- Job: the ground contact at each end of a spraying drone's two landing skids.
- Sits on: a straight aluminium tube, 25 mm outside. From the tube's end, 103 mm are free before a clamp begins.
- That clamp reaches 16.5 mm below the tube's axis. On hard ground it should stay clear until the foot is loaded; in a hard landing it may touch.
- Load: 164 N standing full, 490 N in a hard landing.
- Surroundings: concrete, mud, stones, crop chemicals and daily hosing.
- Crews replace worn ones themselves.
- 240 a year.

The foot has to cushion, grip and wear in place of the tube, and be cheap to replace. A plain sleeve does all of that, so I cut it from EPDM hose, which stands up to weather and water-based sprays. No mould is needed.

The bore is 25 mm, the tube's own size, and the sleeve is glued on. The outside is 34 mm, so the rubber is 4.5 mm thick and reaches 17 mm below the axis. That is 0.5 mm lower than the clamp, so the rubber touches first. Under load it gives, and in a hard landing the clamp takes part of the blow, which the brief allows. The 0.5 mm is also all the wear that the foot can take: after that the clamp touches hard ground even unloaded, so crews must replace the foot by then, though 4 mm of rubber is left. Hose of 37 mm outside would allow 2 mm of wear.

The length is 92 mm of the 103 available. This spreads the load on soft soil and leaves 11 mm to the clamp. Being round, the foot needs no alignment.

The model, in CadQuery:

```python
"""Skid foot."""

import cadquery as cq

LEG_D = 25
FOOT_D = 34
FOOT_LEN = 92

bore = LEG_D
outside = FOOT_D
t = FOOT_LEN

result = cq.Workplane("XY").circle(outside / 2).circle(bore / 2).extrude(t)
```
